Four vertical ball screws lift the load of a transport robot. Each turns in a matched pair of angular-contact bearings, 20 × 47 × 28 mm together, which needs a housing under the lift's base plate.

Measure from the underside of that plate. It is 12 mm thick, with a 60 mm bore and four M6 threads on a 74 mm circle round it. The bearing pair lies from 24 mm below this face to 4 mm above it. A locknut on the screw's end has a 28 mm round collar directly under the bearings and a 30 mm hexagon from 31 mm below the face downwards.

A gear on each screw meshes at 200 mm centres, with its teeth thinned by only 0.15 mm for backlash, so the bearing must be true to the plate's bore. The thrust is downwards, up to 7 kN on one screw when the robot brakes downhill with its load off centre. The screws at the other end may then pull up with 2 kN each. We build 400 robots a year, so 1,600 housings.

The thrust pulls the housing away from the plate, so the bearings need a floor below them and the housing a flange with screws.

It is turned from S235 bar. A 59.96 mm spigot enters the plate's bore by 10 mm and centres it. The 47 mm bearing seat opens at the same end, so spigot and seat can be turned in one clamping, which keeps the gear at its centre distance.

Below the seat a lip closes in to 40 mm and passes the locknut's collar. It is 6 mm thick: 7 kN shears it at 7,000/(π × 47 × 6) = 7.9 MPa. The body ends 30 mm below the plate, above the locknut's hexagon. A groove over the bearings takes a 47 mm circlip, which holds them against the upward pull.

The flange is 88 mm across and 12 thick, with four 6.6 mm holes. Each M6 carries 1.75 kN.

The part in CadQuery (millimetres):

```python
"""Bearing housing."""

import cadquery as cq

WALL_TOP = 150
BASE_BORE = 60
THRUST_BEARING, THRUST_Z = (20, 47, 28), 126  # a pair of 7204, back to back
HOUSING_FLANGE, HOUSING_CIRCLE, HOUSING_FOOT, HOUSING_SPIGOT_L, HOUSING_MOUTH = (88, 12), 74, 120, 10, 40
CIRCLIP = (49.5, 1.75, 1.85)  # DIN 472 for a 47 bore: groove, ring and groove width
PINION_Z = THRUST_Z + THRUST_BEARING[2]
CLEAR = {3: 3.4, 4: 4.5, 5: 5.5, 6: 6.6, 8: 9, 10: 11, 12: 13.5}

SPIGOT_R, SEAT_R = BASE_BORE / 2 - 0.02, THRUST_BEARING[1] / 2
SEAT_FLOOR, SEAT_TOP, HOUSING_BOTTOM = THRUST_Z - WALL_TOP, PINION_Z - WALL_TOP, HOUSING_FOOT - WALL_TOP
HOUSING_UPPER = [(SPIGOT_R - 1, HOUSING_SPIGOT_L), (SPIGOT_R, HOUSING_SPIGOT_L - 1), (SPIGOT_R, 0), (HOUSING_FLANGE[0] / 2, 0), (HOUSING_FLANGE[0] / 2, -HOUSING_FLANGE[1])]
HOUSING_LOWER = [(BASE_BORE / 2 - 1, HOUSING_BOTTOM), (BASE_BORE / 2, HOUSING_BOTTOM + 1), (BASE_BORE / 2, -HOUSING_FLANGE[1])]
HOUSING_INSIDE = [(SEAT_R + 1, HOUSING_SPIGOT_L), (SEAT_R, HOUSING_SPIGOT_L - 1), (SEAT_R, SEAT_FLOOR), (HOUSING_MOUTH / 2, SEAT_FLOOR), (HOUSING_MOUTH / 2, HOUSING_BOTTOM)]

body = (
    cq.Workplane("XZ")
    .polyline([*HOUSING_UPPER, *HOUSING_LOWER[::-1], *HOUSING_INSIDE[::-1]])
    .close()
    .revolve(360, (0, 0, 0), (0, 1, 0))
)
groove = cq.Workplane("XY", origin=(0, 0, SEAT_TOP)).circle(CIRCLIP[0] / 2).extrude(CIRCLIP[2])
screws = (
    cq.Workplane("XY", origin=(0, 0, -HOUSING_FLANGE[1] - 1))
    .polarArray(HOUSING_CIRCLE / 2, 45, 360, 4)
    .circle(CLEAR[6] / 2)
    .extrude(HOUSING_FLANGE[1] + 2)
)

result = body.cut(groove).cut(screws)
```
